A frameless motor turns the mast of a wafer robot directly, without gears. Its rotor is a bare ring, and this part mounts it on the hollow shaft below the mast. All heights are from the upper face of the lock nut under the hub.

- Shaft: 60 mm, with a 4 × 4 × 20 mm key sunk 2.5 mm, its middle at 17 mm.
- Bearing: inner ring's face at 37 mm. Anything wider than 65.4 mm would touch more than that ring. The lock nut tightens the bearings through the hub.
- Rotor: bore 72 mm, outside 85.8 mm, sitting from 2 to 31 mm; it must not slide down.
- Stator: bore 87 mm, so the rotor has an air gap of 0.6 mm.

The motor gives 12 N m at its peak and turns endlessly either way at 240°/s. It works inside a closed housing at 15 to 35 °C outside. Plan for 300 a year.

Shaft and rotor leave a ring 6 mm thick between them, so the hub is a plain sleeve, 37 mm long from nut to bearing. The last 2 mm are turned down to 65.4 mm, so that it presses on the bearing's inner ring alone.

At the lower end a rim of 78 × 2 mm stops the rotor at its height. It stands 3 mm out from the rotor's bore and stays 4.5 mm clear of the stator.

The rotor is bonded on. The seat, 71.95 mm across, leaves room for the adhesive, which carries 12 / 0.036 = 333 N over 6,560 mm²: 0.05 MPa. A keyway takes the torque to the shaft: 12 / 0.03 = 400 N on 1.5 × 16 mm of flank is 17 MPa, low for 6061-T6. Over the keyway 4.3 mm of wall remains under the rotor.

With an air gap of 0.6 mm the rotor must run true. Bore, rotor seat and clamping face are therefore turned in one holding; the keyway is broached afterwards.

The part in FreeCAD (millimetres):

```python
"""Turn rotor hub."""

import FreeCAD as App
import Part
from FreeCAD import Vector

SLIP = 0.04
BOND = 0.05  # room for adhesive
LEAD_IN = 0.4
ROTOR_BORE = 72
MAST_BEARING = (60, 78, 10)
MAST_BEARING_ZS = (221, 251)
TURN_HUB_Z = 184
HUB_FLANGE_D = 78
TURN_KEY = (4, 20, 2.5)


def keyway_reach(diameter, key):
    width, _, depth = key
    return diameter / 2 + width - depth + 0.2


def keyway(diameter, height, key):
    return Part.makeBox(keyway_reach(diameter, key), key[0], height, Vector(0, -key[0] / 2, 0))


def turn(points):
    """Revolve a half section, given as (radius, height) points, about the z axis."""
    outline = [Vector(r, 0, z) for r, z in points]
    section = Part.Face(Part.makePolygon(outline + outline[:1]))
    return section.revolve(Vector(0, 0, 0), Vector(0, 0, 1), 360)


def inner_land(bearing):
    """The widest shoulder that touches only a bearing's inner ring."""
    return round(bearing[0] + 0.3 * (bearing[1] - bearing[0]), 1)


bore, height = MAST_BEARING[0] + SLIP, MAST_BEARING_ZS[0] - TURN_HUB_Z
bore_r = bore / 2
flange_r = HUB_FLANGE_D / 2
spigot_r = (ROTOR_BORE - BOND) / 2
land_r = inner_land(MAST_BEARING) / 2

hub = turn([
    (bore_r + LEAD_IN, 0),
    (flange_r - LEAD_IN, 0),
    (flange_r, LEAD_IN),
    (flange_r, 2 - LEAD_IN),
    (flange_r - LEAD_IN, 2),
    (spigot_r, 2),
    (spigot_r, height - 2 - LEAD_IN),
    (spigot_r - LEAD_IN, height - 2),
    (land_r, height - 2),
    (land_r, height - LEAD_IN),
    (land_r - LEAD_IN, height),
    (bore_r + LEAD_IN, height),
    (bore_r, height - LEAD_IN),
    (bore_r, LEAD_IN),
])
hub = hub.cut(keyway(MAST_BEARING[0], height, TURN_KEY))

result = hub
Part.show(result)
```
